A steel pin limits how far a robot's wrist can fold back, and a cushion is wanted on it. The pin is 10 mm across and stands 18 mm out of a flat wall, the datum, with no head or thread. The wrist's flat side lands on it from above or below, from a height of 6 mm up to the pin's end. At the end of normal travel that side is still 13.6 mm from the pin's axis, and the cushion must not touch it there. The drive's peak torque of 43 N m acts at a 60 mm lever, which makes 720 N. The pad must stay on by itself for years in oil mist and dust. Demand is 300 a year.

With nothing on the pin to fasten to, the pad has to hold by its own grip. It is a rubber sleeve with a bore of 9.5 mm at the wall and 9.8 mm at the tip, stretched over the 10 mm pin.

Its diameter of 20 mm leaves 3.6 mm to the wrist at the end of normal travel and puts about 5 mm of rubber in front of the steel. The sleeve is 16 mm high and leaves the last 2 mm of the pin bare. Spread over the pin's 10 mm width and 10 mm of contact, 720 N is 7 MPa.

NBR withstands the oil. The slight tapers inside and out let it leave a two-plate mould.

CAD program (CadQuery, mm):

```python
"""Wrist pad. It is stretched over its pin."""

import math
import cadquery as cq

STRETCH = 0.5  # a pad's bore under the pin that it grips
J5_STOP_PIN = (10, 35)
J5_STOP_PAD = (20, 16)

(d, h), core = J5_STOP_PAD, J5_STOP_PIN[0] - STRETCH
top = d - 0.6
chamfer = 1
share = chamfer / math.hypot((d - top) / 2, h)  # of the sloping side

pad = (
    cq.Workplane("XZ")
    .polyline(
        [
            (core / 2, 0),
            (d / 2, 0),
            (top / 2 + (d - top) / 2 * share, h - h * share),
            (top / 2 - chamfer, h),
            ((core + 0.3) / 2, h),
        ]
    )
    .close()
    .revolve(360, (0, 0, 0), (0, 1, 0))
)

result = pad
```
